Patients rest an elbow on a painted steel pad for up to an hour at a time. Give it a soft surface.

The pad is a shallow trough, 96 mm long: a flat middle 44 mm wide, and a 20 mm wing on each side that rises by 8 degrees. Its corners have a 9 mm radius. The top is smooth, with no screw heads standing out, and nothing above it limits you but the arm.

The arm weighs 50 N on it; someone leaning adds up to 150 N in all. It is wiped with disinfectant after every patient, so it must not soak anything up. The workshop should be able to replace it. One per machine, 600 a year.

Wiping rules out open foam and fabric. Closed-cell neoprene with a skin stays dry inside and wipes clean.

The wings rise by only 8 degrees, so a flat sheet follows the trough without being moulded. A blank of about 83 x 96 mm with 9 mm corners is cut from 12 mm sheet and stuck to the steel with adhesive tape. It ends level with the pad, so no edge overhangs to be peeled up, and a worn one can be pulled off and replaced.

Spread over the whole pad, 150 N is only 19 kPa (150 N over 96 x 84 mm). A bony elbow touches far less than that and will press 3 mm nearly flat when someone leans. The resting arm comes close to that too: an elbow of about 20 mm radius that has sunk 3 mm touches some 380 mm² (2π x 20 x 3), and 50 N on that is 130 kPa, while medium neoprene foam gives by a quarter at about 50 kPa. So a 3 mm sheet takes the cold off the steel, but not the hardness. This one is 12 mm thick: sunk 6 mm, the elbow touches twice the area at 66 kPa, and about half the foam is still under it. Someone who leans with 150 N still presses most of it down: sunk 9 mm, the elbow touches some 1130 mm² at 130 kPa, with 3 mm left under its tip. The trough's shape holds the arm. Comfort over an hour is to be tried with patients.

CAD program (build123d, mm):

```python
"""Pad cushion."""

import math
from build123d import *

PAD_L, PAD_FLAT, PAD_WING, PAD_ANGLE, PAD_T, PAD_CORNER, CUSHION_T = 96, 44, 20, 8, 3, 9, 12


def polar(r, angle, x=0.0, y=0.0):
    return x + r * math.cos(math.radians(angle)), y + r * math.sin(math.radians(angle))


def tan(angle):
    return math.tan(math.radians(angle))


def folds(path):
    """Legs and bends along a sheet's middle line of (y, z) ends and (y, z, middle radius) corners: (start, end, angle, radius)."""
    points = [Vector(p[:2]) for p in path]
    ways = [(b - a).normalized() for a, b in zip(points, points[1:])]
    angles = [0, *(math.degrees(math.atan2(a.cross(b).Z, a.dot(b))) for a, b in zip(ways, ways[1:])), 0]
    radii = [p[2] if len(p) > 2 else 0 for p in path]
    cuts = [r * tan(abs(a) / 2) for r, a in zip(radii, angles)]
    return [(points[i] + w * cuts[i], points[i + 1] - w * cuts[i + 1], angles[i + 1], radii[i + 1]) for i, w in enumerate(ways)]


def strip(path, t):
    """The section of a bent sheet, in the YZ plane."""
    legs, sides = folds(path), []
    for side in (t / 2, -t / 2):
        runs = [(a + (n := (b - a).normalized().rotate(Axis.Z, 90) * side), b + n) for a, b, *_ in legs]
        arcs = [Edge.make_tangent_arc(b, b - a, c) for (a, b), (c, _) in zip(runs, runs[1:])]
        sides.append((runs[0][0], runs[-1][1], [Edge.make_line(a, b) for a, b in runs] + arcs))
    ends = [Edge.make_line(sides[0][i], sides[1][i]) for i in (0, 1)]
    return Plane.YZ * Face(Wire(sides[0][2] + sides[1][2] + ends))


def trough_path(level, radius):
    """The cushion's middle line, at a level above the steel pad's underside, which is z = 0."""
    half = PAD_FLAT / 2 - level * tan(PAD_ANGLE / 2)
    y, z = polar(PAD_WING - level * tan(PAD_ANGLE / 2), PAD_ANGLE, half, level)
    return [(-y, z), (-half, level, radius), (half, level, radius), (y, z)]


CUSHION_PATH = trough_path(PAD_T + CUSHION_T / 2, 3 + CUSHION_T / 2)

with BuildPart() as cushion:
    extrude(strip(CUSHION_PATH, CUSHION_T), PAD_L / 2, both=True)
    fillet([e for e in cushion.edges().filter_by(GeomType.LINE) if abs(e.length - CUSHION_T) < 0.01 and abs(e.center().Y) > PAD_FLAT / 2 + 5], PAD_CORNER)

result = cushion.part
```
